A timing belt drive on the side of a conveyor has to be closed off from fingers and cardboard dust. It sits on a flat upright plate. With the lower pulley's axis as datum, x toward the conveyor's middle and y up, the lower pulley is 40 mm across its flanges. The upper one, at (34, 154.5), is 56 mm across. A 35 mm tension roller near (2, 80) can be set up to 3 mm further out.

The tallest item stands 34.1 mm off the plate. Two hexagon standoffs, 35 mm high with M5 threads, are at (61, 195) and (56, −10). The plate's outer edge leans from x = −25.5 at the bottom, y = −27, to −15 at the top, y = 209, and its lower outer corner has a 22 mm radius. Its inner edge is upright at x = 85; below y = 32 the plate runs on toward the conveyor's middle. The cover may overhang the plate by 2 mm at most, and must come off with one tool. 1,000 a year.

A five-sided tray in 1.2 mm DC01 steel closes the drive with one blank: laser cut, five walls bent up, powder coated. The corners meet with narrow seams, so no welding is needed.

The floor rests on the standoffs, 35 mm off the plate, and clears the tallest item by 0.9 mm. The walls stop 0.3 mm short of the plate, so the two screws pull the floor onto the standoffs instead of bending the walls.

The outer wall follows the plate's lean. With the tension roller set fully outward, about 1 mm remains between them. At the lower outer corner a 15 mm chamfer overhangs the plate's radius by less than 2 mm, where a square corner would stand out by about 10 mm, and still clears the pulley's flange by 5 mm.

Two 5.5 mm holes take the M5 screws, so one hex key removes the cover.

The model, in CadQuery:

```python
"""Drive cover. x counts from the conveyor's middle, so the lower pulley's axis is at (-441, 0); z runs from the floor's outer face toward the plate."""

import math
import cadquery as cq

SKIRT_Z = -27
PLATE_X = (-466, -356)
PLATE_TOP = 209
PLATE_SLANT = 10
PILLARS, PILLAR_L = [(-380, 195), (-385, -10)], 35
SHEET_T, SEAM, COVER_CHAMFER = 1.2, 0.15, 15
COVER_D = PILLAR_L + SHEET_T - 0.3
COVER = [(PLATE_X[0] + COVER_CHAMFER, SKIRT_Z), (PLATE_X[1], SKIRT_Z), (PLATE_X[1], PLATE_TOP), (PLATE_X[0] + PLATE_SLANT, PLATE_TOP), (PLATE_X[0], SKIRT_Z + COVER_CHAMFER)]


def tray_sides(corners, t):
    """For each side of a tray: a plane across it at its first corner (x inward, y up), and the spans of its bend and of its wall."""
    points = [cq.Vector(*corner, 0) for corner in corners]
    runs = [b - a for a, b in zip(points, points[1:] + points[:1])]
    mitres = [t * math.tan(runs[k - 1].getAngle(run) / 2) for k, run in enumerate(runs)]
    return [(cq.Plane(point, cq.Vector(0, 0, 1).cross(run), run), *((n * a + SEAM, run.Length - n * b - SEAM) for n in (2, 1)))
            for point, run, a, b in zip(points, runs, mitres, mitres[1:] + mitres[:1])]


def tray(corners, depth, t):
    """A floor on z = 0 with a wall bent up from each side, closed corner to corner."""
    part = cq.Workplane("XY").polyline(corners).close().offset2D(-2 * t, "intersection").extrude(t)
    outer, inner = (2 * t - r * math.sqrt(0.5) for r in (2 * t, t))
    for plane, root, wall in tray_sides(corners, t):
        bend = (
            cq.Workplane(plane)
            .workplane(offset=root[0])
            .moveTo(2 * t, 0)
            .threePointArc((outer, outer), (0, 2 * t))
            .lineTo(t, 2 * t)
            .threePointArc((inner, inner), (2 * t, t))
            .close()
            .extrude(root[1] - root[0])
        )
        side = (
            cq.Workplane(plane)
            .workplane(offset=wall[0])
            .moveTo(0, 2 * t)
            .lineTo(t, 2 * t)
            .lineTo(t, depth)
            .lineTo(0, depth)
            .close()
            .extrude(wall[1] - wall[0])
        )
        part = part.union(bend).union(side)
    return part


holes = cq.Workplane("XY").pushPoints(PILLARS).circle(2.75).extrude(SHEET_T)
cover = tray(COVER, COVER_D, SHEET_T).cut(holes)

result = cover
```
